Background: a tiny motor in a toy's missile launcher swings a toothed sector back and forth in short pulses to release one of two missiles. This gear sits on the motor's shaft and must turn the sector at six to one.

Distances run forward from the motor's front face.

- Shaft: 0.8 mm, ending at 4.0 mm; a knurl of 0.88 mm across its ridges from 1.6 to 3.6 mm.
- Sector: module 0.3, 20° pressure angle, cut from a 54-tooth wheel with a profile shift of −0.4, tip radius 8.27 mm, each tooth thinned by 0.1 mm at the pitch circle for backlash; teeth from 1.3 to 3.7 mm.
- Centre distance: 9.45 mm.
- Free room along the shaft: 1.05 to 4.4 mm.
- Torque: 0.92 mN m, either way, ending against a stop.
- No grease; it must not slip on the shaft, however the toy is knocked about.
- 100,000 a year.

Six to one against 54 teeth gives nine teeth, and the 9.45 mm centre distance agrees: 0.3 × (54 + 9)/2. Nine plain teeth would be badly undercut at the root, so the profile is shifted outward by 0.4, matching the sector's −0.4. The tips end at a radius of 1.75 mm, which leaves about 0.15 mm to the sector's root.

Acetal runs dry and moulds such fine teeth cleanly. The load is small: 0.92/1.35 = 0.7 N on a tooth 2.4 mm wide, or at most about 6 MPa at its root.

The bore is 0.79 mm, so the knurl's ridges bite 0.045 mm a side and carry the torque without glue. About 0.6 mm of plastic is left round them under the tooth gaps. A small lead-in at one end starts the shaft straight. At 2.8 mm long, the gear covers the knurl and overlaps the sector's teeth at both ends.

The model, in CadQuery:

```python
"""Pinion, along Z from its rear end, which lies 1.2 mm in front of the motor's front face."""

import math
import cadquery as cq

TRIP_OUT = 4
GEAR_WALL = 12.4
GEAR_X = (13.7, 16.2)
PINION_BORE = 0.79
MODULE = 0.3
PINION_TEETH = 9
SHIFT = 0.4
DEDENDUM = 1.45
PINION_TIP = 1.75


def slope(angle):
    return math.tan(math.radians(angle))


def polar(radius, angle):
    return radius * math.cos(math.radians(angle)), radius * math.sin(math.radians(angle))


def involute(base, r):
    a = math.acos(min(base / r, 1))
    return math.degrees(math.tan(a) - a)


def gear_outline(teeth, shift, tip):
    """Involute teeth of 20 degrees; tooth 0 lies on +X."""
    pitch = MODULE * teeth / 2
    base, root = pitch * math.cos(math.radians(20)), pitch + MODULE * (shift - DEDENDUM)
    half = math.degrees(MODULE * (math.pi / 2 + 2 * shift * slope(20)) / 2 / pitch) + involute(base, pitch)
    start = max(base, root + 0.03)
    radii = [start + (tip - start) * i / 3 for i in range(4)]

    gear = cq.Workplane("XY").moveTo(*polar(root, half - 360 / teeth))
    for k in range(teeth):
        middle = 360 * k / teeth
        rising = [polar(r, middle - half + involute(base, r)) for r in radii]
        falling = [polar(r, middle + half - involute(base, r)) for r in reversed(radii)]
        gear = (
            gear.lineTo(*polar(root, middle - half))
            .lineTo(*rising[0])
            .spline(rising[1:], includeCurrent=True)
            .lineTo(*falling[0])
            .spline(falling[1:], includeCurrent=True)
            .lineTo(*polar(root, middle + half))
        )
    return gear.close()


PINION_L = GEAR_WALL + TRIP_OUT - GEAR_X[0] + 0.1


def make_pinion():
    bore = PINION_BORE / 2
    hole = (
        cq.Workplane("XZ")
        .polyline([(0, 0), (bore + 0.15, 0), (bore, 0.3), (bore, PINION_L), (0, PINION_L)])
        .close()
        .revolve(360, (0, 0, 0), (0, 1, 0))
    )
    return gear_outline(PINION_TEETH, SHIFT, PINION_TIP).extrude(PINION_L).cut(hole)


result = make_pinion()
```
